This part is the backbone of a camera head that turns on a tripod; from the pan axis and tripod face (x right, y rear, z up, mm) it holds two 24 x 5 bearings starting at z 14.5 and 26.5, and an 8 mm pinion bush at (-27.95, -0.68) whose 12 mm flange seats at z 27. Side cheeks bear on x ±37 with M3 screws at y -16 and 7.5, z 29, and between these screws a key on each cheek reaches in over the deck to x ±35.5 (y -13 to 4.5, z 29.05 to 30.8). M2 screws hold the floor on z 14 at (±21, -22) and (31.5, -2), boards on z 38.6 at (±15, 0), on z 42.2 at (±21, 1.6) and on y 19.5 at (±10.5, z 29), and a motor plate on z 28 at (-17.6, 13.8) and (-17.6, 20.8). An 18.6 mm battery cell in 0.25 mm paper lies across at y -16.9, z 42.3, beside and above the spindle's nut, which is 19.5 mm wide on the pan axis and reaches up to z 34.9; a side push loads a bearing with up to 590 N, and 10,000 are needed a year.

Two bearings, a bush and fifteen screw points must keep their places under load, and 10,000 a year pays for a die, so this is an A380 casting. A 2 mm deck parts at mid-thickness, and tower, posts and lugs draw away to both sides.

The bearing tower keeps a wall of just over 2 mm round each seat. The casting leaves 0.35 mm of stock there, and the seats are machined 0.01 mm under the bearings' size for a light press. The deck is thickened by 1.2 mm in a band between the cheeks' screws, which carries the side push to the tower.

Two 3 mm cradles at x ±21 are hollowed to a 9.55 mm radius, the cell's plus the paper's, and keep the battery off the parts below. Screw holes are tapped straight into the metal, with no inserts.

CAD program (FreeCAD, mm):

```python
"""Platform."""

import math
import FreeCAD as App
import Part
from FreeCAD import Vector

SEAM = 0.1  # gap between the deck and the motor plate
LEAD_IN = 0.3  # chamfer at the mouth of a seat
BEARING_GRIP = 0.01  # a bearing's bore in its casting is this much under size
FLOOR_SEAM = 14
FLOOR_SCREWS = [(-21, -22), (21, -22), (31.5, -2)]
MAIN_Y = 19.5
MAIN_SCREWS = [(-10.5, 29), (10.5, 29)]
PAN_BEARING, PAN_BEARING_Z, TOWER_R = (15, 17.9, 24, 5), (14.5, 26.5), 14.2  # 6802: bore, ring split, outside, width
PAN_MODULE = 0.5
PAN_HELIX = 15
PAN_TEETH = 96
PINION_TEETH = 12
PAN_CENTRES = PAN_MODULE * (PAN_TEETH + PINION_TEETH) / 2 / math.cos(math.radians(PAN_HELIX))
BUSH_OD = 8
BUSH_L = 8
BUSH_FLANGE = 12
BUSH_Z = 25
BELT_CENTRES = 19.48
PAN_MOTOR_Y = 18.8
MOTOR_PLATE = ((-36.3, -15.2), (11, 25.6))
BELT_SET = 0.4
PLATE_SCREWS = [(-17.6, 13.8), (-17.6, 20.8)]
WING_Z = (23, 25.6, 28)
PINION_AT = (-PAN_CENTRES, PAN_MOTOR_Y - BELT_CENTRES)
DECK_Z, BEAM_TOP, DECK_SCREW_Y, DECK_SCREW_Z = (27, 29), 30.2, (-16, 7.5), 29
CHEEK_LOW = (37, 39)
SENSOR_PITCH = 30
PAN_SENSOR_Z = 38.6
POWER_Y = 1.6
POWER_Z = 42.2
POWER_PITCH = 42
CELL_R = 9.3
PACK_Y = (-16.9, 1.5)
PACK_Z = (42.3, 60.7)
CRADLE_X, CRADLE_W, CRADLE_Y, CRADLE_TOP, PAPER_T = 21, 3, (-20, -7.5), 37, 0.25


def across(axis, at, u, v):
    """A point on the plane across an axis: (y, z) for X, (x, z) for Y, (x, y) for Z."""
    return {"X": Vector(at, u, v), "Y": Vector(u, at, v), "Z": Vector(u, v, at)}[axis]


def corner_at(spots, k):
    """The ways into and out of a polygon's corner, the turn between them, and the bisector to the left."""
    come, go = (spots[k] - spots[k - 1]).normalize(), (spots[(k + 1) % len(spots)] - spots[k]).normalize()
    return come, go, math.atan2(come.cross(go).z, come.dot(go)), Vector(-come.y - go.y, come.x + go.x, 0).normalize()


def moved_in(corners, inset):
    """Corners (u, v) or (u, v, radius) with every side moved in by inset."""
    spots = [Vector(c[0], c[1], 0) for c in corners]
    hand = math.copysign(1, sum(a.cross(b).z for a, b in zip(spots, spots[1:] + spots[:1])))
    moved = []
    for k, corner in enumerate(corners):
        _, _, turn, left = corner_at(spots, k)
        tip = spots[k] + left * (hand * inset / math.cos(turn / 2))
        moved.append((tip.x, tip.y, max(corner[2] - inset * hand * math.copysign(1, turn), 0.2) if len(corner) > 2 and corner[2] else 0))
    return moved


def outline(axis, at, corners, inset=0):
    """A wire from corners, each rounded by its radius."""
    corners, bends = moved_in(corners, inset), []
    spots = [Vector(u, v, 0) for u, v, _ in corners]
    for k, (tip, (_, _, r)) in enumerate(zip(spots, corners)):
        come, go, turn, left = corner_at(spots, k)
        reach = r * math.tan(abs(turn) / 2)
        bend = (tip - come * reach, tip + left * math.copysign(r / math.cos(turn / 2) - r, turn), tip + go * reach)
        bends.append([across(axis, at, p.x, p.y) for p in bend])
    edges = []
    for bend, following in zip(bends, bends[1:] + bends[:1]):
        if (bend[0] - bend[2]).Length > 1e-6:
            edges.append(Part.Arc(*bend).toShape())
        if (bend[2] - following[0]).Length > 1e-6:
            edges.append(Part.LineSegment(bend[2], following[0]).toShape())
    return Part.Wire(edges)


def oblong(u, v, r=0):
    """The corners of a rectangle from u[0] to u[1] and from v[0] to v[1]."""
    return [(u[0], v[0], r), (u[1], v[0], r), (u[1], v[1], r), (u[0], v[1], r)]


def about(middle, width):
    return middle - width / 2, middle + width / 2


def rise(run, angle):
    return abs(run) * math.tan(math.radians(angle))


def prism(axis, corners, start, end, draft=0, inset=0):
    """An outline extruded from start to end; draft narrows it toward the end."""
    base = outline(axis, start, corners, inset)
    if draft:
        return Part.makeLoft([base, outline(axis, end, corners, inset + rise(end - start, draft))], True, True)
    return Part.Face(base).extrude(across(axis, end, 0, 0) - across(axis, start, 0, 0))


def rounds(axis, spots, d, start, end, draft=0):
    """Posts, or holes, of diameter d at start; draft narrows them toward the end."""
    way = across(axis, end, 0, 0) - across(axis, start, 0, 0)
    tip = d / 2 - rise(way.Length, draft)
    points = [across(axis, start, u, v) for u, v in spots]
    if draft:
        return [Part.makeCone(d / 2, tip, way.Length, p, way) for p in points]
    return [Part.makeCylinder(d / 2, way.Length, p, way) for p in points]


def lead_in(axis, spot, d, mouth, way):
    return rounds(axis, [spot], d + 2 * LEAD_IN, mouth, mouth + way * (LEAD_IN + 0.1), 45)


SENSOR_POSTS = [(x, 0) for x in about(0, SENSOR_PITCH)]
POWER_POSTS = [(x, POWER_Y) for x in about(0, POWER_PITCH)]
DECK_SCREWS = [(y, DECK_SCREW_Z) for y in DECK_SCREW_Y]
TOWER_Z = (PAN_BEARING_Z[0], PAN_BEARING_Z[1] + PAN_BEARING[3])
TOWER_SHOULDER_D, STOCK, THREAD_DEPTH, DRILL_DEPTH, LUG_THREAD, BUSH_SPOT = 21.6, 0.35, 5.5, 7, (5, 6.5), BUSH_FLANGE + 0.4


def platform_casting():
    x, parting, (wing_x, wing_y), cell = CHEEK_LOW[0], sum(DECK_Z) / 2, PLATE_SCREWS[1], CELL_R + PAPER_T
    edge, notch = MOTOR_PLATE[0][1] + SEAM, MOTOR_PLATE[1][0] - BELT_SET - SEAM  # the motor plate slides along this edge
    casting = prism("Z", [(-x, -20), (-27, -20, 2), (-24, -25.2, 1), (-18, -25.2, 1), (-15, -17, 2), (15, -17, 2), (18, -25.2, 1), (24, -25.2, 1), (27, -20, 2), (x, -20),
                          (x, 10.6), (19, 10.6, 2), (15, 15.5, 2), (edge, 15.5), (edge, notch, 0.5), (-x, notch)], *DECK_Z)
    bodies = [prism("Z", oblong(about(0, 2 * x - 6), (DECK_SCREW_Y[0] - 0.5, DECK_SCREW_Y[1] + 2.5), 1), DECK_Z[1], BEAM_TOP, 3)]  # carries a knock from the cheeks to the tower
    for end in TOWER_Z:
        bodies += rounds("Z", [(0, 0)], 2 * TOWER_R + 0.4, parting, end, 1)
    bodies += rounds("Z", [PINION_AT], BUSH_OD + 3.4, DECK_Z[1], BUSH_Z + BUSH_L, 1.5)
    bodies += rounds("Z", FLOOR_SCREWS, 5.8, DECK_Z[0], FLOOR_SEAM, 1.5)
    bodies += rounds("Z", SENSOR_POSTS, 4.8, DECK_Z[1], PAN_SENSOR_Z, 1)
    bodies += rounds("Z", POWER_POSTS, 5.2, DECK_Z[1], POWER_Z, 1)
    bodies.append(prism("Z", [(wing_x - 2.6, 7), (-12, 7), (-12, 15), (wing_x + 2.6, 17), (wing_x + 2.6, wing_y + 2.6, 2.5), (wing_x - 2.6, wing_y + 2.6, 2.5)], parting, WING_Z[1], 1))  # wing under the motor plate
    bodies += rounds("Z", PLATE_SCREWS, 4.8, WING_Z[1], WING_Z[0], 1.5)
    for side in (-1, 1):
        for y, z in DECK_SCREWS:
            # each half starts within the deck, a little off the parting plane, so that it stays clear of the deck's side
            for start, end in zip(about(parting, 1), about(z, 5.6)):
                bodies.append(prism("Z", oblong(sorted((side * (x - 8.5), side * x)), about(y, 5.8)), start, end, 0.7, rise(start - parting, 0.7)))
        # carries the battery, and keeps it off the spindle's nut
        cradle = prism("Z", oblong(about(side * CRADLE_X, CRADLE_W), CRADLE_Y, 0.8), DECK_Z[1], CRADLE_TOP, 1.5)
        bodies.append(cradle.cut(prism("X", oblong((-50, PACK_Y[0] + cell), about(PACK_Z[0], 2 * cell), cell), -x, x)))
    for lug, z in MAIN_SCREWS:
        for end in about(z, 5):
            bodies.append(prism("Z", oblong(about(lug, 5), (MAIN_Y - 7.5, MAIN_Y)), parting, end, 0.7))
    for body in bodies:
        casting = casting.fuse(body).removeSplitter()

    bores = []
    for end, shoulder in zip(TOWER_Z, (TOWER_Z[0] + PAN_BEARING[3] - STOCK, PAN_BEARING_Z[1] + STOCK)):
        bores += rounds("Z", [(0, 0)], PAN_BEARING[2] - 2 * STOCK, end, shoulder, 1.5)
    bores += rounds("Z", [(0, 0)], TOWER_SHOULDER_D + 0.3, PAN_BEARING_Z[1] + 1, PAN_BEARING_Z[0] + 4, 1)
    bores += rounds("Z", [PINION_AT], BUSH_OD - 1, BUSH_Z + BUSH_L, DECK_Z[0], 1.5)
    for bore in bores:
        casting = casting.cut(bore)
    return casting.removeSplitter()


def tapped(axis, spots, d, pitch, mouth, way, depth=THREAD_DEPTH, drilled=DRILL_DEPTH):
    return rounds(axis, spots, d, mouth, mouth + way * depth) + rounds(axis, spots, d - pitch, mouth, mouth + way * drilled)


def make_platform():
    platform = platform_casting()
    holes = []
    for z in PAN_BEARING_Z:
        holes += rounds("Z", [(0, 0)], PAN_BEARING[2] - BEARING_GRIP, z, z + PAN_BEARING[3])
    for mouth, way in zip(TOWER_Z, (1, -1)):
        holes += lead_in("Z", (0, 0), PAN_BEARING[2], mouth, way)
    holes += rounds("Z", [PINION_AT], BUSH_OD, BUSH_Z, BUSH_Z + BUSH_L)
    holes += rounds("Z", [PINION_AT], BUSH_SPOT, BUSH_Z, DECK_Z[0])
    holes += lead_in("Z", PINION_AT, BUSH_OD, DECK_Z[0], 1)
    holes += rounds("Z", PLATE_SCREWS, 2, WING_Z[0], WING_Z[2])
    holes += tapped("Y", MAIN_SCREWS, 2, 0.4, MAIN_Y, -1, *LUG_THREAD)
    holes += tapped("Z", SENSOR_POSTS, 2, 0.4, PAN_SENSOR_Z, -1)
    holes += tapped("Z", POWER_POSTS, 2, 0.4, POWER_Z, -1)
    holes += tapped("Z", FLOOR_SCREWS, 2, 0.4, FLOOR_SEAM, 1)
    for side in (-1, 1):
        holes += tapped("X", DECK_SCREWS, 3, 0.5, side * CHEEK_LOW[0], -side, *LUG_THREAD)
    for hole in holes:
        platform = platform.cut(hole)
    return platform.removeSplitter()


result = make_platform()
Part.show(result)
```
